- With the fuse carrier open, the supply jaws of this 690 V switch stay live. The part keeps fingers off all three (IP20) and covers their arc chutes.
- Datum: middle of the switch, y toward the supply, z from the covers' plane. Poles at x = 0, ±57.
- Jaws: y 49.5 to 69.5, tops at z = 1.
- Blades: 6 mm thick, swinging in about an axis at y = -83, z = 12; they reach y = 67.2 at most.
- Chutes: 43.2 mm wide, y 46 to 89.3, tops at z = 15.1. Arc gas leaves toward +y, below z = -5.
- Base: 173 mm wide, top at z = -1.5, with notches 2 mm deep at y 51 to 71; phase barriers 2.4 mm thick at x = ±28.5. Before each supply jaw a sill 46 mm wide stands at y 43.3 to 45.3, its top at z = -36.3.
- Supply bars: 25 mm wide, from y = 80 outward, tops at z = -33. Their M10 bolts, at y = 92.5, reach up to z = -24.
- Surround: lies on the base, with an opening 167 mm wide that ends at y = 92.6.
- Shut carrier: ribs at z = 19.
- 2,000 units a year, one in each.

A blade has to reach each jaw where a finger must not. I put a hood over each jaw, with a slot for the blade, and join the three by a web. It is moulded in flame-retardant PA6-GF30, as it stands beside live metal and arcs.

- **Slots:** about 7 mm wide for the 6 mm blade. They run to y = 72, nearly 5 mm past the blade's swing.
- **Depth:** the hoods' faces stand at y = 43.3, 6.2 mm before the jaws. Ribs line each slot from there to within 0.5 mm of the jaw at its top and about 1.5 mm at the blade's lower edge, so a fingertip meets a deep, narrow gap. Finger safety is to be tested.
- **Hoods:** 49 mm wide, with sides that draft thickens from 1.4 mm at the foot to 2.4 mm at the top, they fit round the chutes. Their tops, at z = 17.2, stay 1.8 mm under the carrier's ribs.
- **Gas:** a notch 42 mm wide in each far end lets it out, and clears the supply bar and its bolt.
- **Holding:** the web, 172 mm wide and 2 mm thick, lies in the base's notches. The surround traps its ends, so it needs no screws. Small stops against the phase barriers centre it.

The model, in CadQuery:

```python
"""Supply shield."""

from math import radians, tan
import cadquery as cq

WALL = 2.5
DRAFT, DEEP_DRAFT, SHUT_OFF = 0.5, 1, 3
ROOT_R = 0.6
POLE = 57
BLADE_T, BLADE_H = 6, 20
FUSE_Z = -19
SURROUND_H = 1
JAW_GAP = 99
BASE_W = 173
BARRIER_T = 2.4
BASE_TOP = SURROUND_H - WALL
SHIELD_W, SHIELD_FACE, SHIELD_FOOT = 49, 43.3, -36
SHIELD_T, SHIELD_SIDE, SHIELD_END, SHIELD_R = 2, 1.7, 1.5, 3
SHIELD_WEB, SHIELD_STOP = (51, 71), 3
SUPPLY_SHIELD = (92, 17.2)
BLADE_SLOT, SLOT_RIB = (BLADE_T + 1, 72), (1.5, JAW_GAP / 2 - 0.5)  # width or thickness, and end, level with the jaws' tops
FLUE_NOTCH = (42, BASE_TOP - SHIELD_T - 1)


def about(size, middle):
    return middle - size / 2, middle + size / 2


def lean(height, draft=DRAFT):
    return height * tan(radians(draft))


def pad(width, y, z, draft=DRAFT, radius=0, edge=0):
    """A moulded block or pocket."""
    foot = cq.Sketch().rect(width, y[1] - y[0])
    if radius:
        foot = foot.vertices().fillet(radius).reset()
    block = (
        cq.Workplane("XY", origin=(0, sum(y) / 2, z[0]))
        .placeSketch(foot)
        .extrude(abs(z[1] - z[0]), taper=draft)
    )
    if edge:
        block = block.faces(">Z").edges().fillet(edge)
    return block if z[1] > z[0] else block.mirror("XY", (0, 0, z[0]))


def hood_room(far, top):
    return pad(
        SHIELD_W - 2 * SHIELD_SIDE,
        (SHIELD_FACE + SHIELD_END, far - SHIELD_END),
        (SHIELD_FOOT, top - SHIELD_T),
        DEEP_DRAFT,
        1.8,
        ROOT_R,
    )


def blade_slot(end, top, wall=0):
    """The slot for a blade or, with a wall, the ribs that line it."""
    level, floor = FUSE_Z + BLADE_H, FUSE_Z - 2
    low, high = floor - wall, top - wall

    def half_width(z):
        return BLADE_SLOT[0] / 2 + wall + lean(z - level)

    def near(z):
        return SHIELD_FACE + 1 if wall else SHIELD_FACE - lean(z - floor, SHUT_OFF)

    def far(z):
        return end + lean(z - level, SHUT_OFF)

    front = (
        cq.Workplane("XZ")
        .polyline([(-half_width(low), low), (half_width(low), low), (half_width(high), high), (-half_width(high), high)])
        .close()
        .extrude(-2 * end)
    )
    side = (
        cq.Workplane("YZ")
        .polyline([(near(low), low), (far(low), low), (far(high), high), (near(high), high)])
        .close()
        .extrude(SHIELD_W / 2, both=True)
    )
    return front.intersect(side)


def shield(far, top, notch):
    """Three hoods, whose narrow, deep slots keep the IEC 60529 finger off the jaws; their web lies in the base's notches"""
    web = BASE_TOP - SHIELD_T
    hood = pad(SHIELD_W, (SHIELD_FACE, far), (web, top), radius=SHIELD_R, edge=WALL).union(
        pad(SHIELD_W, (SHIELD_FACE, far), (web, SHIELD_FOOT), radius=SHIELD_R)
    )
    room = hood_room(far, top)
    ribs = blade_slot(SLOT_RIB[1], top, SLOT_RIB[0])
    slot = blade_slot(BLADE_SLOT[1], top)
    flue = pad(notch[0], about(4 * SHIELD_T, far), (SHIELD_FOOT, notch[1]), SHUT_OFF)

    hoods = pad(BASE_W - 1, SHIELD_WEB, (web, BASE_TOP))
    for x in (-POLE, 0, POLE):
        hoods = (
            hoods.union(hood.translate((x, 0, 0)))
            .cut(room.translate((x, 0, 0)))
            .union(ribs.translate((x, 0, 0)))
            .cut(slot.translate((x, 0, 0)))
            .cut(flue.translate((x, 0, 0)))
        )

    # stops against the phase barriers
    stop = pad(SHIELD_STOP, about(SHIELD_STOP, sum(SHIELD_WEB) / 2), (web, web - SHIELD_STOP))
    stop_x = (POLE + BARRIER_T + SHIELD_STOP + 0.2) / 2
    for x in (-stop_x, stop_x):
        hoods = hoods.union(stop.translate((x, 0, 0)))
    return hoods


result = shield(*SUPPLY_SHIELD, FLUE_NOTCH)
```
